Each rotor of a small racing quadcopter stands on an arm that a pilot can replace after a crash. One design must serve all four corners. Datum: midway between the root screws, on the underside, x toward the motor, mm.

- Root: M3 screws at (0, ±6.5), clamped between a plate above and 5 mm spacers below.
- Motor on top at (54, 0): base 18 across, rotor 18.5 across, four M2 screws on a 12 circle at 45 degrees. A 4 mm clip and the axle's end reach up to 1.4 below its seat.
- Its three leads leave outward in a sleeve 6 wide and loop down past the tip, up to 11.6 from the motor axis. The loop must not be what hits a gate.
- A cover below snaps in with two hooks at (54, ±7.2), 2.6 wide with 0.5 barbs, which must end under the motor base.
- 4.5 N upward at the motor, whose propeller blows down on the arm.
- 12,000 a year, at low cost.

The bending moment is largest at the root: 4.5 x 54 = 243 N mm. The arm is 20.5 mm wide there, or 14.1 without the holes. At 2 mm thick that gives 26 MPa, which phenolic laminate bears about four times over. It flexes more than a carbon arm would, but the sheet is cheap and a broken arm costs little.

The sides taper to an 11 mm neck, since the moment falls and a narrow arm blocks less of the propeller's air. Round the motor, two lobes of 14 mm radius stand 4.75 mm outside the rotor. The lead loop sits in a 7.4 mm notch between them, 1.5 mm behind their tips. It needs that depth: a round gate post dips between the tips, a 20 mm one by about 1 mm, and so stops 0.5 mm short of the loop. Lobes of 12.6 mm radius would be only just level with the loop, and the post would strike it.

A 5 mm hole clears axle and clip. Each hook slot is 1.8 mm wide below and 2.6 above. That leaves a ledge 0.8 mm thick for the barb, and the motor base covers the slot.

The outline is symmetrical, so the same routed part fits every corner.

CAD program (OpenSCAD, mm):

```openscad
// Arm.

$fn = 96;
eps = 0.01;

ARM_T = 2;
M3_HOLE = 3.2;
M2_HOLE = 2.2;
ARM_L = 54;
ROOT_PITCH = 13;
ARM_SIDE = [[-3.7, 10.7, 3.6], [41, 5.1, 13]];
ARM_PAD = [[49.3, 9.7, 8], [53.2, 10.7, 3]];
// the lobes' tips stand 1.5 beyond the lead loop, as a gate post dips between them
GUARD_R = 14;
GUARD_FROM = 80;
GUARD_TO = 24;
LEAD_NOTCH_W = 7.4;
LEAD_NOTCH_R = 8.2;
// 4 x M2 on a 12 mm circle, the mount of 1407 motors
MOTOR_PCD = 12;
MOTOR_RELIEF = 5;
HOOK_Y = 7.2;
HOOK_SLOT = [4.4, 1.8];
HOOK_LEDGE = 0.8;
HOOK_REBATE = 0.8;
HOOK_PLAY = 0.1;

function polar(r, degrees) = [r * cos(degrees), r * sin(degrees)];
function unit(v) = v / norm(v);
function xy(c) = [c[0], c[1]];

// A closed outline from its half at y > 0.
function both(half) = concat(half,
    [for (k = [len(half) - 1 : -1 : 0]) [half[k][0], -half[k][1], half[k][2]]]);

function pair(x, y) = [[x, y], [x, -y]];

// The tangent arc of radius r at corner p, between its neighbours.
function corner_arc(before, p, after, r) =
    let (a = unit(before - p),
         b = unit(after - p),
         half = acos(a * b) / 2,
         centre = p + unit(a + b) * r / sin(half),
         from = p + a * r / tan(half) - centre,
         start = atan2(from[1], from[0]),
         sweep = (cross(a, b) > 0 ? -1 : 1) * (180 - 2 * half),
         n = max(2, ceil(abs(sweep) * $fn / 360)))
    [for (i = [0 : n]) centre + polar(r, start + sweep * i / n)];

// Lines and tangent arcs through corners [x, y, radius].
function path(corners) =
    let (n = len(corners))
    [for (k = [0 : n - 1])
        each corner_arc(xy(corners[(k + n - 1) % n]), xy(corners[k]),
                        xy(corners[(k + 1) % n]), corners[k][2])];

MOTOR_HOLES = [for (k = [0 : 3]) polar(MOTOR_PCD / 2, 45 + 90 * k)];
ARM_MOTOR_HOLES = [for (p = MOTOR_HOLES) [ARM_L, 0] + p];

function on_tangent(degrees, along) =
    [ARM_L, 0] + polar(GUARD_R, degrees) + polar(along, degrees + 90);

// Tapered arm, motor pad, and two guard lobes with the notch for the leads between them.
module arm_outline() {
    half = (GUARD_FROM - GUARD_TO) / 2;
    lobe = [ARM_L, 0] + polar(GUARD_R / cos(half), GUARD_TO + half);
    to_notch = (LEAD_NOTCH_W / 2 - polar(GUARD_R, GUARD_TO)[1]) / cos(GUARD_TO);
    polygon(path(both(concat(ARM_SIDE, ARM_PAD, [
        [each on_tangent(GUARD_FROM, 1), 1.5],
        [each lobe, GUARD_R],
        [each on_tangent(GUARD_TO, to_notch), 1],
        [ARM_L + LEAD_NOTCH_R, LEAD_NOTCH_W / 2, 0.8]
    ]))));
}

module holes(places, d) {
    for (p = places)
        translate([p[0], p[1], -eps])
            cylinder(d = d, h = ARM_T + 2 * eps);
}

module rounded_rectangle(size, r) {
    offset(r = r)
        square([size[0] - 2 * r, size[1] - 2 * r], center = true);
}

module arm() {
    difference() {
        linear_extrude(ARM_T)
            arm_outline();

        holes(pair(0, ROOT_PITCH / 2), M3_HOLE);
        holes(ARM_MOTOR_HOLES, M2_HOLE);
        holes([[ARM_L, 0]], MOTOR_RELIEF);

        // hook slots, each with a rebate above its ledge
        for (cut = [[-eps, 0], [HOOK_LEDGE, HOOK_REBATE]])
            for (p = pair(ARM_L, HOOK_Y + HOOK_PLAY + (cut[1] - HOOK_SLOT[1]) / 2))
                translate([p[0], p[1], cut[0]])
                    linear_extrude(ARM_T + 2 * eps)
                        rounded_rectangle([HOOK_SLOT[0], HOOK_SLOT[1] + cut[1]], 0.8);
    }
}

arm();
```
